Design the bearing that carries a toy car's wheel axle below its chassis. Two serve each axle. Datum: the axle's centre, with z up; sizes in mm.

- Axle: 2 across, along y. A knurled end of 2.18 must pass through.
- Neighbours along y, at the outer of the two: a ring and a wheel hub, each about 5 across, with 5.6 between their faces. Leave 0.4 of end float.
- Above: a spacer's flat face at z = 7.0, 5 across, with a groove along y, 1.5 wide at the mouth, 0.7 deep, narrowing by 5 degrees a side.
- Fixing: one 2.2 thread-forming screw from above, blunt, its tip at z = 2.1.
- Loads at stall: 3.5 N across, 1.4 N along the axle; up to 82 rpm, dry.
- It may stand 2 degrees askew and must not bind.
- 200,000 a year.

Dry running, a formed thread and low cost all point to acetal. The part is a T: a barrel 5 mm across and 5.2 mm long round the axle, and a stem of 4.8 mm up to the spacer.

The bore is 2.3 mm, which passes the knurl. A long bore would pinch a tilted axle, so only the middle 2.6 mm is cylindrical and both ends flare to 2.9 mm. The bore then allows about 6 degrees. The end faces use up the float sooner, at about 4.8 degrees, still twice what is asked. The screw's 1.7 mm pilot hole breaks into the top of the bore, where the axle presses, and takes 2.3 of the land's 5.2 mm². With the load straight up, the pressure at 3.5 N is 1.2 MPa, still low for acetal at this speed.

Two tapered lugs on the stem, 1.45 mm wide and 0.6 mm high, drop into the spacer's groove and keep the bore in line. The screw forms its thread in a 1.7 mm pilot and gets 4.9 mm of depth, about twice its diameter. The mould parts through the axle's bore, and two side cores form that bore with its flares.

The part in FreeCAD (millimetres):

```python
"""Sleeve. Three-way sleeve: the axle runs along y, the screw comes down the stem."""

import math

import FreeCAD as App
import Part
from FreeCAD import Vector

DRAFT = 1
LEAD_IN = 0.3
AXLE_DROP = 8.5
SLEEVE_D, SLEEVE_L, SLEEVE_STEM_D = 5, 5.2, 4.8
SLEEVE_BORE, SLEEVE_PILOT = 2.3, 1.7  # running fit that passes over the knurl, and pilot for a 2.2 screw
SLEEVE_LAND = 2.6  # the bore flares from this land, so a sleeve that stands 4 degrees askew doesn't bind
SPACER_T = 1.5
KEY_L, KEY_W, KEY_R, KEY_H, KEY_PLAY, KEY_TAPER = 4.1, 1.5, 0.5, 0.6, 0.05, 5
SLEEVE_SCREW_HOLE = 2.4

X, Y, Z = Vector(1, 0, 0), Vector(0, 1, 0), Vector(0, 0, 1)


def rounded_rectangle(length, width, radius, z):
    x, y = length / 2, width / 2
    cx, cy = x - radius, y - radius
    return Part.Wire([
        Part.makeLine(Vector(-cx, -y, z), Vector(cx, -y, z)),
        Part.makeCircle(radius, Vector(cx, -cy, z), Z, 270, 360),
        Part.makeLine(Vector(x, -cy, z), Vector(x, cy, z)),
        Part.makeCircle(radius, Vector(cx, cy, z), Z, 0, 90),
        Part.makeLine(Vector(cx, y, z), Vector(-cx, y, z)),
        Part.makeCircle(radius, Vector(-cx, cy, z), Z, 90, 180),
        Part.makeLine(Vector(-x, cy, z), Vector(-x, -cy, z)),
        Part.makeCircle(radius, Vector(-cx, -cy, z), Z, 180, 270),
    ])


def keys():
    """Two tapered lugs along x, one on each side of a sleeve screw."""
    length, width = KEY_L - KEY_PLAY, KEY_W - KEY_PLAY
    inset = KEY_H * math.tan(math.radians(KEY_TAPER))
    bottom = rounded_rectangle(length, width, KEY_R, 0)
    top = rounded_rectangle(length - 2 * inset, width - 2 * inset, KEY_R - inset, KEY_H)
    lugs = Part.makeLoft([bottom, top], True, True)
    return lugs.cut(Part.makeCylinder(SLEEVE_SCREW_HOLE / 2, KEY_H))


stem_h, flare_l = AXLE_DROP - SPACER_T, (SLEEVE_L - SLEEVE_LAND) / 2
stem_top_r = SLEEVE_STEM_D / 2 - stem_h * math.tan(math.radians(DRAFT))
sleeve = Part.makeCone(SLEEVE_STEM_D / 2, stem_top_r, stem_h)
sleeve = sleeve.fuse(Part.makeCylinder(SLEEVE_D / 2, SLEEVE_L, Vector(0, -SLEEVE_L / 2, 0), Y))
sleeve = sleeve.cut(Part.makeCylinder(SLEEVE_BORE / 2, SLEEVE_L, Vector(0, -SLEEVE_L / 2, 0), Y))
for direction in (-Y, Y):
    sleeve = sleeve.cut(Part.makeCone(SLEEVE_BORE / 2, SLEEVE_BORE / 2 + LEAD_IN, flare_l,
                                      direction * (SLEEVE_LAND / 2), direction))
sleeve = sleeve.cut(Part.makeCylinder(SLEEVE_PILOT / 2, stem_h))
sleeve = sleeve.cut(Part.makeCone(SLEEVE_PILOT / 2, SLEEVE_PILOT / 2 + LEAD_IN, LEAD_IN,
                                  Vector(0, 0, stem_h - LEAD_IN)))
lugs = keys()
lugs.Placement = App.Placement(Vector(0, 0, stem_h), App.Rotation(Z, 90))
sleeve = sleeve.fuse(lugs).removeSplitter()

result = sleeve
Part.show(result)
```
